This arm carries the tail rotor of a 1.45 kg multirotor, its tilting gear and a landing leg. Builders replace it after crashes, with simple tools.

Distances run from its inner end.

- All neighbours are printed. The centre frame clamps the arm from 0 to 34 mm, in a channel 12.2 mm wide and 11.6 deep; the others are sockets, 12.2 mm square: servo mount 170 to 226, leg 237 to 263, rotor fork 273 to a closed end at 300.
- M3 bolts pass vertically at 10, 27, 181.75, 213.75 and 250 mm, and horizontally at 279 and 289 mm.
- The rotor's axis lies 346 mm out. It gives 12 N upward, or 8.5 N upward and 8.5 N sideways together, 72 mm above the arm's middle line.
- Low weight matters, as does resistance to damp.
- 20 a year.

The critical section is the bolt hole at 27 mm, 319 mm from the rotor. With 8.5 N each way it bends with 2.7 N m about both axes. A 12 mm square bar with a 3.2 mm vertical hole has 211 and 283 mm³ of section modulus there, so the corner sees about 22 MPa. The sideways force also twists the arm with 0.61 N m, which adds about 2 MPa of shear.

Straight-grained spruce bears about 60 MPa in bending and 6 in shear, and weighs some 19 g at this length. A 12 × 1 mm square aluminium tube would weigh 36 g.

The bar is sawn to 300 mm, so that its end meets the fork's closed end, and drilled in a jig because seven holes must meet printed parts. The 3.2 mm holes fit M3 closely. The last two run crosswise, as the fork's bolts do, and the outer one keeps 9.4 mm of wood to the end. Paint keeps damp out.

The model, in build123d:

```python
"""Tail arm."""

import math
from build123d import *

STICK = 12
ARM_ANGLES = (60, -60, 180)
LEG_FROM = 10
LEG_TO = 325
MAST_FOOT = 3
BENCH_HOLE, BENCH_HOLE_AT = 4, 12  # in the legs of the craft's test stand, from their outer end: above idle the stand is screwed to the bench
MAST_TOP = -5
LEVEL = 285
FORK_X = 25  # where the front arms' lines meet
FRONT_ROOT, FRONT_BOLTS = 12, (23, 48)
TAIL_ROOT, TAIL_BOLTS = 12, (22, 39)
STUB_DROP, STUB_FROM, FRONT_STUB_L, TAIL_STUB_L = 19, 23, 96, 63
BLOCK_BOLTS = ((36, -9.4), (38, -STUB_DROP))
STANDARD = (40.5, 20, 36, 10)
FRONT_X, FRONT_Y = 175, 334  # middle of the left front motor's seat
ELBOW_REACH = (FRONT_X - STUB_DROP - FORK_X) / math.cos(math.radians(ARM_ANGLES[0]))
ELBOW_Y = ELBOW_REACH * math.sin(math.radians(ARM_ANGLES[0]))
ARM_END = 24
ARM_BOLT = 40
STUB_BOLT = 2
HINGE_X = -300
PIVOT = (58, -50)  # the tail hinge in its tilt unit
TAIL_END = -312
FORK_BOLTS = (-301, -291)
TAIL_ROD = 80
CRANK_X = HINGE_X + TAIL_ROD
MOUNT_X = CRANK_X - STANDARD[3] + STANDARD[0] / 2
MOUNT_BOLTS = (-16, 16)
SKID_X = -262
SLEEVE_BOLTS = [*(MOUNT_X + x for x in MOUNT_BOLTS), SKID_X]
CUT = Mode.SUBTRACT
UP = (Align.CENTER, Align.CENTER, Align.MIN)


def at(origin, z=(0, 0, 1), x=None):
    return Location(Plane(origin, x_dir=x, z_dir=z))


def bore(d, mouth, along, depth, lead_in=0):
    """A round hole in the open part, from its mouth inward."""
    with Locations(at(mouth, along)):
        Cylinder(d / 2, depth, align=UP, mode=CUT)
        if lead_in:
            Cone(d / 2 + lead_in, d / 2, lead_in, align=UP, mode=CUT)


FRONT_ARM_L = ELBOW_REACH - ARM_END - FRONT_ROOT
STICKS = {  # length, upright holes, cross holes
    "front arm": (FRONT_ARM_L, [r - FRONT_ROOT for r in (*FRONT_BOLTS, ELBOW_REACH - ARM_BOLT)], []),
    "tail arm": (-TAIL_END - TAIL_ROOT, [r - TAIL_ROOT for r in TAIL_BOLTS] + [-x - TAIL_ROOT for x in SLEEVE_BOLTS], [-x - TAIL_ROOT for x in FORK_BOLTS]),
    "front stub": (FRONT_STUB_L, [], [x - STUB_FROM for x in (BLOCK_BOLTS[1][0], FRONT_Y - ELBOW_Y - STUB_BOLT)]),
    "tail stub": (TAIL_STUB_L, [], [x - STUB_FROM for x in (BLOCK_BOLTS[1][0], PIVOT[0])]),
    "stand leg": (LEG_TO - LEG_FROM, [LEG_TO - LEG_FROM - BENCH_HOLE_AT], []),
    "mast": (LEVEL + MAST_TOP - MAST_FOOT, [], [])}
STICK_HOLE = 3.2


def stick_hole(kind):
    return BENCH_HOLE if kind == "stand leg" else STICK_HOLE


kind = "tail arm"

length, upright, across = STICKS[kind]
with BuildPart() as part:
    with BuildSketch(Plane.YZ):
        Rectangle(STICK, STICK)
    extrude(amount=length)
    for x in upright:
        bore(stick_hole(kind), (x, 0, STICK / 2), (0, 0, -1), STICK)
    for x in across:
        bore(stick_hole(kind), (x, STICK / 2, 0), (0, -1, 0), STICK)

result = part.part
```
